This is the fixed upper part of an etchant filter. The bowl below it comes off to change the cartridge.
- Datum: filter axis and bracket underside. The 12 mm bracket has 6.6 mm holes 58 mm to either side, 22 and 50 mm behind the axis. Between them it is open, 92 mm wide, back to 58 mm. A stay begins 77 mm behind the axis.
- The bowl's mouth is 40 mm down, with a 92 x 3 mm O-ring in its face. A loose ring, threaded 108 x 3 mm, draws it up.
- The cartridge's spigot, with two size 222 O-rings for a 44.5 mm bore, rises 17 mm above the mouth. Liquid flows inward through the cartridge.
- On top: inlet and outlet 3/8 NPT, with 27 mm nuts; gas bleed 1/8 NPT, with a 19 mm nut.
- The bleed runs all the time and may take a tenth of 12.5 L/min at 0.3 MPa.
- Dilute HF and HCl, 60 °C, 0.45 MPa at most; no metal wetted.
- 80 a year.

The head joins three ports, a cartridge socket and the bowl's thread in one piece, so nothing in it can leak but the O-rings and pipe threads. PFA withstands both acids. At 80 a year it is milled and turned from solid.

The plate is 140 mm square and 20 mm thick, and clears the stay by 7 mm. Four blind M6 threads, 17 mm deep, hang it from the bracket.

Below it stands a 20 mm neck with the socket in its middle and a ring-shaped gallery round that. The inlet feeds the gallery, and clean liquid leaves through the centre. Gas gathers in the gallery's top, where the bleed begins. Its 1.2 mm hole is 11 mm long, and so passes more than a thin-edged one: up to 1.13 mm² × 24.5 m/s × 0.8 = 22 mL/s, about 1.3 L/min. As drawn that is a little over the 1.25 L/min allowed. The hole must be drilled 1.1 mm instead, which passes 0.95 × 24.5 × 0.8 = 19 mL/s, about 1.1 L/min.

At 0.45 MPa the bowl pulls with 7,090 × 0.45 = 3.2 kN. The neck's outer wall carries that at the thread relief with 3,200 / 2,620 = 1.2 MPa, low enough for a plastic that creeps.

The part in CadQuery (millimetres):

```python
"""Filter head. Liquid enters the ring-shaped gallery, passes inward through the cartridge and leaves in the middle."""

import cadquery as cq

NPT = {"1/8": 10.3, "3/8": 17.1}
NPT_THREAD = {"1/8": 6, "3/8": 9}
PORT_ROOM = 3  # under the end of a fitting that is two turns past hand-tight
HEAD_W = 140
HEAD_R = 25
HEAD_PLATE = 20
HEAD_NECK = 20
HEAD_CHAMFER = 2
HEAD_THREAD, HEAD_PITCH, GALLERY, BLEED_ORIFICE, FILTER_PASSAGE, HEAD_SCREW_HOLE = 108, 3, (86, 54), 1.2, 11, 17
FILTER_INLET = (0, 37)
FILTER_VENT = (33, 17)
HEAD_SCREWS = [(x, y) for x in (-58, 58) for y in (22, 50)]
CARTRIDGE_SOCKET = 44.5


def npt_port(body, npt, spots, passage):
    """Tapped NPT ports of that size at those spots, and the passages behind them."""
    return (
        body.faces(">Z")
        .workplane(origin=(0, 0, 0))
        .pushPoints(spots)
        .cboreHole(passage, NPT[npt], NPT_THREAD[npt] + PORT_ROOM, HEAD_PLATE)
    )


def turned(*profile):
    """Revolves an outline of radius and z about the z axis."""
    return cq.Workplane("XZ").polyline(profile).close().revolve(360, (0, 0), (0, 1))


def hoop(outer, inner, z0, z1):
    return cq.Workplane("XY", origin=(0, 0, z0)).circle(outer / 2).circle(inner / 2).extrude(z1 - z0)


under, male, socket, root = -HEAD_PLATE - HEAD_NECK, HEAD_THREAD / 2, CARTRIDGE_SOCKET / 2, HEAD_THREAD / 2 - 2.2

plate = (
    cq.Workplane("XY", origin=(0, 0, -HEAD_PLATE))
    .rect(HEAD_W, HEAD_W)
    .extrude(HEAD_PLATE)
    .edges("|Z")
    .fillet(HEAD_R)
    .faces(">Z")
    .edges()
    .chamfer(HEAD_CHAMFER)
)
neck = turned(
    (socket, under + 2.5),
    (socket + 1, under),
    (root, under),
    (male, under + male - root),
    (male, -HEAD_PLATE),
    (socket, -HEAD_PLATE),
)
piece = (
    plate.union(neck)
    .cut(hoop(HEAD_THREAD, 2 * root, -HEAD_PLATE - 2 * HEAD_PITCH, -HEAD_PLATE))
    .cut(hoop(*GALLERY, under, -HEAD_PLATE))
)
piece = npt_port(piece, "3/8", [(0, 0), FILTER_INLET], FILTER_PASSAGE)
piece = npt_port(piece, "1/8", [FILTER_VENT], BLEED_ORIFICE)
piece = piece.faces(">Z").workplane(origin=(0, 0, 0)).pushPoints(HEAD_SCREWS).hole(6, HEAD_SCREW_HOLE)

result = piece
```
